The front of a control console, from its floor up over the operator's panel to the roof's rear edge. It fits between two side walls 476 mm apart.

In depth and height (mm), its outer face runs through (0, 15), (0, 760), (189, 1279), (228, 1300) and (322, 1275). The leaning part is the panel; distances on it are from its foot. Two units go in, both centred:

- a 3.6 kg controller at 254, body 270 x 366, M4 screws on 290 x 388, frame 308 x 406
- a height unit at 505, body 204 x 58, M4 screws on 222 x 62, frame 236 x 76

Both are screwed in from outside. The door below is 440 mm wide and spans heights 35 to 645. A 22 mm main switch and an 8 mm lamp go between door and panel, on the right. Keys get pressed with up to 100 N. 120 a year.

One 2 mm sheet covers the whole run, with three bends of about 20, 42 and 43 degrees, so no seam crosses the operator's side. It's laser-cut in S235, which welds to the side walls.

The door's opening leaves 3 mm all round. That makes it 446 mm wide, with 15 mm of sheet on each side, enough to weld to the walls.

The two units' cut-outs are 3 mm larger than their bodies and stay hidden under the frames. A 36 mm bar remains between them, and over 100 mm of sheet on each side of the controller, so key presses go into broad strips. An M4 thread in 2 mm has fewer than three turns, so the eight screw points are drilled for clinch nuts.

The main switch sits at height 694 and the lamp at 740, which keeps both clear of the door and the lowest bend.

The model, in FreeCAD:

```python
"""Console front."""

import math

import FreeCAD as App
import Part
from FreeCAD import Vector

X, Y, Z = Vector(1, 0, 0), Vector(0, 1, 0), Vector(0, 0, 1)
SIDES = (-1, 1)
CLINCH_HOLE = {4: 5.4, 5: 6.4}
CONSOLE_W = 480
CONSOLE_T = 2
CONSOLE_FOOT = (40, 15)
CONSOLE_IN = CONSOLE_W / 2 - CONSOLE_T
PANEL_Z, PANEL_L, PANEL_LEAN = 760, 552, 20
PANEL = App.Placement(Vector(0, 0, PANEL_Z), App.Rotation(X, 90 - PANEL_LEAN))
PANEL_TOP = PANEL.multVec(Vector(0, PANEL_L, 0))
CONSOLE_FRONT = [(0, CONSOLE_FOOT[1]), (0, PANEL_Z), (PANEL_TOP.y, PANEL_TOP.z), (228, 1300), (322, 1275)]
DOOR_W = 440
DOOR_Z = (35, 645)
DOOR_GAP = 3
SELECTOR_AT, LAMP_AT, PANEL_HOLE_D = (190, 694), (198, 740), 22
CONTROLLER_V = 254
CONTROLLER_BOX = (270, 366, 55)
CONTROLLER_HOLES = [(s * 145, e * 194) for s in SIDES for e in SIDES]
HEIGHT_UNIT_V = 505
HEIGHT_UNIT_BOX = (204, 58, 85)
HEIGHT_UNIT_HOLES = [(s * 111, e * 31) for s in SIDES for e in SIDES]

XZ = App.Placement(Vector(), App.Rotation(X, 90))
YZ = App.Placement(Vector(), App.Rotation(Vector(1, 1, 1), 120))


def upright(points, y):
    return [Vector(x, y, z) for x, z in points]


def about(size, middle=0):
    return middle - size / 2, middle + size / 2


def outline(*corners):
    """A face through corners (x, y) or (x, y, radius)."""
    points = [Vector(c[0], c[1], 0) for c in corners]
    ends, arcs = [], []
    for k, (corner, p) in enumerate(zip(corners, points)):
        if len(corner) < 3:
            ends.append((p, p))
            arcs.append(None)
            continue
        radius = corner[2]
        u = (points[k - 1] - p).normalize()
        v = (points[(k + 1) % len(points)] - p).normalize()
        half = u.getAngle(v) / 2
        start = p + u * (radius / math.tan(half))
        end = p + v * (radius / math.tan(half))
        middle = p + (u + v).normalize() * (radius / math.sin(half) - radius)
        ends.append((start, end))
        arcs.append(Part.Arc(start, middle, end).toShape())
    edges = []
    for k, arc in enumerate(arcs):
        if arc:
            edges.append(arc)
        edges.append(Part.LineSegment(ends[k][1], ends[(k + 1) % len(ends)][0]).toShape())
    return Part.Face(Part.Wire(edges))


def oblong(x, y, radius):
    return outline((x[0], y[0], radius), (x[1], y[0], radius), (x[1], y[1], radius), (x[0], y[1], radius))


def turn_at(corners, k):
    """Positive where a line of corners turns left."""
    before, corner, after = [Vector(*c, 0) for c in corners[k - 1:k + 2]]
    return (corner - before).cross(after - corner).z


def strip(corners, thickness, radius):
    """The section of a bent sheet: one face runs through corners, and the metal lies to its left."""
    lefts = [Z.cross(Vector(*b, 0) - Vector(*a, 0)).normalize() for a, b in zip(corners, corners[1:])]
    near, far = [], []
    for k, (corner, a, b) in enumerate(zip(corners, lefts[:1] + lefts, lefts + lefts[-1:])):
        across = Vector(*corner, 0) + (a + b) * (thickness / (1 + a.dot(b)))
        radii = [] if k in (0, len(corners) - 1) else [radius + thickness, radius][::1 if turn_at(corners, k) > 0 else -1]
        near.append((*corner, *radii[:1]))
        far.append((across.x, across.y, *radii[1:]))
    return outline(*near, *far[::-1])


def slab(face, plane, span):
    solid = face.translated(Vector(0, 0, min(span))).extrude(Vector(0, 0, abs(span[1] - span[0])))
    return solid.transformed(plane.toMatrix())


def barrel(d, points, way, length):
    return [Part.makeCylinder(d / 2, length, p, way) for p in points]


CONSOLE_R = CONSOLE_T
CONTROLLER_FACE = PANEL * App.Placement(Vector(0, CONTROLLER_V, 0), App.Rotation())
HEIGHT_UNIT_FACE = PANEL * App.Placement(Vector(0, HEIGHT_UNIT_V, 0), App.Rotation())

part = slab(strip(CONSOLE_FRONT[::-1], CONSOLE_T, CONSOLE_R), YZ, about(2 * CONSOLE_IN))
cuts = [slab(oblong(about(DOOR_W + 2 * DOOR_GAP), (DOOR_Z[0] - DOOR_GAP, DOOR_Z[1] + DOOR_GAP), 2), XZ, (-CONSOLE_T, 0))]
cuts += barrel(PANEL_HOLE_D + 0.4, upright([SELECTOR_AT], 0), Y, CONSOLE_T)
cuts += barrel(8.2, upright([LAMP_AT], 0), Y, CONSOLE_T)
for face, box, holes in ((CONTROLLER_FACE, CONTROLLER_BOX, CONTROLLER_HOLES), (HEIGHT_UNIT_FACE, HEIGHT_UNIT_BOX, HEIGHT_UNIT_HOLES)):
    cuts.append(slab(oblong(about(box[0] + 3), about(box[1] + 3), 2), face, (-CONSOLE_T - 1, 1)))
    inward = face.Rotation.multVec(Vector(0, 0, -1))
    cuts += barrel(CLINCH_HOLE[4], [face.multVec(Vector(*p, 1)) for p in holes], inward, CONSOLE_T + 2)

for cut in cuts:
    part = part.cut(cut)

result = part.removeSplitter()
Part.show(result)
```
